Design the front half of the shell round a delivery robot's base. Heights are from the floor; the rest is from the robot's centre.

- It meets a rear half at the middle, 210 out. Above it are panels 188 out at the middle and the lower doors, from 250 high.
- M5 threads sit behind the seam, 10 ahead, 206.5 out, 55 and 195 high.
- A flange 206 ahead has two 8.8 mm locating holes, 95 to each side, 106 high.
- The lidar, 178 ahead, scans 206 to 222 high and needs about 210 degrees.
- Stop button: 22 mm panel type, head 32 mm across and 17.5 high, on the centre line 148 high. It mustn't stand proud.
- Lamps at both corners: 99 x 18 mm, 156 high. Cliff sensors: 22 x 9, 46 high.
- A rubber bumper, 12 x 9 mm in section, runs round the foot.
- A bay floor, 3 mm thick, reaches in at the top, 243 high. Its front edge is 184 ahead and 142 to each side; from 152 ahead it is 166 out, and tabs on its sides reach 174 out.
- Glossy white, knocked by luggage; 2,000 a year.

A doubly curved shell with this many openings, at 2,000 a year, is a job for moulded ABS, painted gloss white. It draws straight forward, so lamps, sensors, slit and button pocket all open along the draw and need no slides. The walls are 3 mm with 0.6 degrees of draft, and edges where cavity meets core lean 3.

The slit runs from 202 to 227 mm high, 4 to 5 mm clear of the scan. It starts 112 mm ahead, 66 behind the lidar, which leaves it about 215 degrees.

The button sits in a round pocket 18 mm deep, so its head ends 0.5 mm behind the skin, with room for fingers round it. A plinth at the foot backs the bumper and has a notch for its lead.

Two hollow 8 mm pegs find the flange's holes before any screw goes in. Four screws at the seam then hold the half, through 6.2 mm holes drilled after moulding. The top is cut back for the bay floor.

CAD program (CadQuery, mm):

```python
"""Front skirt."""

import cadquery as cq
from math import atan2, cos, degrees, hypot, pi, radians, sin, tan

SIDES = (1, -1)
UP = (0, 0, 1)
FRONT = (-1, 0, 0)
LOOSE = {4: 5.2, 5: 6.2}  # where a large moulding meets folded sheet
WALL, DRAFT = 3, 0.6
SLOPE = tan(radians(DRAFT))
COVE_R = WALL / 2
SHUT_OFF = 3  # lean of the edges at which a mould's cavity shuts on its core
END_X, CORNER_R = 225, 80
CORNER_X = END_X - CORNER_R
BODY_PLAN, BASE_PLAN = (188, 106), (210, 118)
SKIRT_Z, SHOULDER_Z, LIP = (30, 249), (206, 236), 12
RIM_Y, PLINTH_FLARE = 184.3, 1  # where the top edge starts to lean in, and how much the plinth thins at the seam
FRONT_LIP_PLAN = (191, 106)  # swells more than the body, so that the lip over the front slit leans as a shut-off
SLIT = (112, 202, 227)  # distance from the middle, lower and upper edge
SEAM_GAP, SEAM_SCREW_X, SEAM_SCREW_Z = 0.3, 10, (55, 195)
LIGHT_Y, LIGHT_Z, LIGHT_H = (92, 191), 156, 18
CLIFF_Y, CLIFF_Z, CLIFF_H = (158, 180), 46, 9
STOP_Z, STOP_POCKET_D, STOP_POCKET_DEPTH, STOP_HOLE = 148, 58, 18, 22.3  # IEC 60947-5-1 22 mm panel hole
STOP_NOTCH = (3.2, 1.8)  # IEC 60947-5-1 key recess
PEG_Y, PEG_Z, PEG_D = 95, 106, 8
DOOR_SEAM_X = -146
BUMPER_W, BUMPER_H, BUMPER_PROUD, BUMPER_LEAD_Y = 12, 9, 6, -70  # flush at the middle of the sides, proud at the ends
END_TAB_X = 206
LOWER_PLATE_Z = 243  # underside of the lower bay plate
PLATE_FRONT_X = -184
PLATE_FRONT_Y = 142
SILL_GAP = 1.5


def polar(centre, radius, angle):
    return (centre[0] + radius * cos(radians(angle)), centre[1] + radius * sin(radians(angle)))


def taper(d, length, point, draft=DRAFT):
    """A cone that is d across at the point and grows toward the front with the draft (or shrinks, if that is negative)."""
    return cq.Solid.makeCone(d / 2, d / 2 + length * tan(radians(draft)), length, cq.Vector(*point), cq.Vector(*FRONT))


def sharp_edges(part, inside=True):
    """The edges at which a solid's faces meet in an inside corner, or in an outside one."""
    shape, found = part.val(), []
    for edge in shape.Edges():
        middle = edge.positionAt(0.5)
        normals = [face.normalAt(middle) for face in edge.ancestors(shape, "Face").Faces()]
        if len(normals) == 2 and degrees(normals[0].getAngle(normals[1])) > 30:
            # a step along one normal and against the other stays in the material only at an inside corner
            probe = middle + (normals[0] - normals[1]) * 0.01
            if shape.isInside(probe) == inside:
                found.append(edge)
    return found


def plan(sizes, inset, z, crease, longer=0):
    """The robot's outline: flat ends, round corners and swelling sides, which leave the middle at the crease angle."""
    (half_width, corner_y), corner_x, end_x = sizes, CORNER_X + longer, END_X + longer - inset
    focus = polar((0, half_width), -CORNER_R, 90 - crease)
    lean = 2 * degrees(atan2(focus[1] - corner_y, corner_x - focus[0])) - crease
    x, y = polar((corner_x, corner_y), CORNER_R - inset, 90 - lean)
    corner = polar((corner_x, corner_y), CORNER_R - inset, (90 - lean) / 2)  # halfway round the corner

    # halfway along the side's arc
    middle_y = half_width - inset
    turn = (degrees(atan2(middle_y - y, x)) - crease) / 2
    swell = polar((0, middle_y), hypot(x, middle_y - y) / 2 / cos(radians(turn)), -crease - turn)

    outline = cq.Workplane("XY", origin=(0, 0, z)).moveTo(end_x, -corner_y)
    for side in SIDES:
        outline = (
            outline.lineTo(side * end_x, side * corner_y)
            .threePointArc((side * corner[0], side * corner[1]), (side * x, side * y))
            .threePointArc((side * swell[0], side * swell[1]), (0, side * middle_y))
            .threePointArc((-side * swell[0], side * swell[1]), (-side * x, side * y))
            .threePointArc((-side * corner[0], side * corner[1]), (-side * end_x, side * corner_y))
        )
    return outline.close()


def column(sizes, inset, z0, z1, crease, longer=0):
    return plan(sizes, inset, z0, crease, longer).extrude(z1 - z0)


def prism_x(ys, z, height, xs, radius=None):
    """A window along x, from xs[0] to xs[1]: round-ended, or with the given corner radius."""
    window = cq.Workplane("YZ", origin=(xs[0], sum(ys) / 2, z))
    width, length = abs(ys[1] - ys[0]), xs[1] - xs[0]
    if radius:
        return window.rect(width, height).extrude(length).edges("|X").fillet(radius)
    return window.slot2D(width, height).extrude(length)


def skirt_body(inset, upper=BODY_PLAN):
    """The base, its shoulder and the foot of the body as one solid."""
    low, high = (z - min(inset, WALL) / 3 for z in SHOULDER_Z)
    sections = []
    for k in range(5):
        blend = (1 - cos(pi * k / 4)) / 2
        sizes = [a + (b - a) * blend for a, b in zip(BASE_PLAN, upper)]
        sections.append(plan(sizes, inset, low + (high - low) * k / 4, DRAFT * (2 - blend)).val())
    return (
        column(BASE_PLAN, inset, SKIRT_Z[0] - 10, low, 2 * DRAFT)  # the halves meet at a slight crease, for draft
        .union(cq.Workplane(obj=cq.Solid.makeLoft(sections)))
        .union(column(upper, inset, high, SKIRT_Z[1] + inset, DRAFT))
    )


def wedge(start, z0, z1, opening, back=0):
    """A slab from the start to beyond the front of the robot, which opens (1) or closes (-1) with the draft."""
    near, far = -back, END_X + 60 - start
    rise = opening * SLOPE
    corners = [(near, z0 - near * rise), (far, z0 - far * rise), (far, z1 + far * rise), (near, z1 + near * rise)]
    return (
        cq.Workplane("XZ")
        .polyline([(-(start + run), z) for run, z in corners])
        .close()
        .extrude(END_X + 60, both=True)
    )


def slit(grown=0):
    start, z0, z1 = SLIT
    return wedge(start, z0 - grown, z1 + grown, 1, back=grown)


def skirt_slab(inset):
    """The height of the skirt half, with the draft of its bottom flange and of its sill."""
    return wedge(SEAM_GAP, SKIRT_Z[0] + inset, SKIRT_Z[1] - inset, -1, back=2 * inset)


def plinth(inset):
    """The bumper's outline, or what lies so far behind it."""
    return column(BASE_PLAN, inset, -CLIFF_Z, CLIFF_Z, 2 * DRAFT, BUMPER_PROUD)


def plinth_slab():
    return wedge(SEAM_GAP, SKIRT_Z[0] - BUMPER_H, SKIRT_Z[0] + BUMPER_H, -1)


def leaning_in(y, xs, lean=SHUT_OFF):
    """Points of an edge that leaves the seam at y and leans toward the middle."""
    return [(x, y + x * tan(radians(lean))) for x in sorted(xs)]


def between_sides(corners, z0, z1):
    """All that lies between an edge on the right and its mirror image."""
    return (
        cq.Workplane("XY", origin=(0, 0, z0))
        .polyline([(x, -y) for x, y in corners] + corners[::-1])
        .close()
        .extrude(z1 - z0)
    )


def sill_opening():
    """The room that the front sill leaves for the lower bay plate."""
    corners = [(PLATE_FRONT_X - SILL_GAP, PLATE_FRONT_Y + 2), (DOOR_SEAM_X - 4, 171), *leaning_in(RIM_Y, (-125, 10))]
    return between_sides(corners, LOWER_PLATE_Z - 3, LOWER_PLATE_Z + 50)


def skirt_opening():
    """All that lies inside the lips of the skirt half."""
    height = cq.Workplane("XY", origin=(0, 0, PEG_Z)).box(
        2 * END_X, 2 * END_X, LOWER_PLATE_Z - 2 - PEG_Z, centered=(True, True, False)
    )
    flare = leaning_in(BASE_PLAN[0] - BUMPER_W - WALL + PLINTH_FLARE, (5, -54), SHUT_OFF + 0.5)
    return (
        skirt_body(LIP, FRONT_LIP_PLAN)
        .intersect(height)
        .union(plinth(BUMPER_W + WALL))
        .union(between_sides(flare, -CLIFF_Z, CLIFF_Z))
        .union(sill_opening())
        .cut(stop_pocket(WALL))
    )


STOP_SEAT = cq.Plane(origin=(STOP_POCKET_DEPTH - END_X, 0, STOP_Z), xDir=UP, normal=FRONT)


def stop_pocket(grown=0):
    cone = taper(STOP_POCKET_D - 4 + 2 * grown, 40, (STOP_POCKET_DEPTH - END_X + grown, 0, STOP_Z), 6)
    return cq.Workplane(obj=cone).edges(">X").fillet(COVE_R + grown)


def stop_hole(depth, height):
    """A stop button's panel hole with its key recess, from below its seat to above it."""
    return (
        cq.Workplane(STOP_SEAT)
        .workplane(offset=-depth)
        .circle(STOP_HOLE / 2)
        .extrude(depth + height)
        .moveTo(STOP_HOLE / 2, 0)
        .rect(2 * STOP_NOTCH[1], STOP_NOTCH[0])
        .extrude(depth + height)
    )


def skirt_moulding():
    """The skirt half as it leaves the mould, which draws along x."""
    outward = (-(CORNER_X + 5), -(END_X + 5))

    room = skirt_body(WALL).intersect(skirt_slab(WALL)).cut(slit(WALL))
    room = room.newObject(sharp_edges(room)).fillet(WALL)
    room = room.cut(stop_pocket(WALL))
    coves = [e for e in sharp_edges(room, inside=False) if e.positionAt(0.5).x < WALL + 1]
    room = room.newObject(coves).fillet(COVE_R)

    skirt = skirt_body(0).intersect(skirt_slab(0))
    skirt = skirt.union(plinth(BUMPER_W).intersect(plinth_slab()))  # backs the bumper, with a notch for its lead
    skirt = skirt.newObject(sharp_edges(skirt)).fillet(COVE_R)
    skirt = (
        skirt.cut(prism_x([-BUMPER_LEAD_Y + y for y in (-3, 3)], SKIRT_Z[0] - BUMPER_H, 2 * BUMPER_H, outward, 2.5))
        .cut(room)
        .cut(skirt_opening())
        .cut(slit())
    )
    for side in SIDES:
        peg = (-(END_TAB_X - 7), side * PEG_Y, PEG_Z)
        skirt = (
            skirt.cut(prism_x([side * y for y in LIGHT_Y], LIGHT_Z, LIGHT_H, outward))
            .cut(prism_x([side * y for y in CLIFF_Y], CLIFF_Z, CLIFF_H, outward))
            # locating peg
            .union(cq.Workplane(obj=taper(PEG_D, END_X - END_TAB_X + 5, peg)))
            .cut(cq.Workplane(obj=taper(PEG_D - 3, END_X - END_TAB_X + 4, peg, -DRAFT)))
        )
    return skirt.cut(stop_pocket()).cut(stop_hole(2 * WALL, WALL))


skirt = skirt_moulding()

# where the heads of the skirt half's four screws bear
for side in SIDES:
    skirt = skirt.cut(
        cq.Workplane("XZ", origin=(0, side * (BASE_PLAN[0] - 0.1), 0))
        .pushPoints([(-SEAM_SCREW_X, z) for z in SEAM_SCREW_Z])
        .circle(LOOSE[5] / 2)
        .extrude(side * 2 * WALL)
    )

result = skirt
```
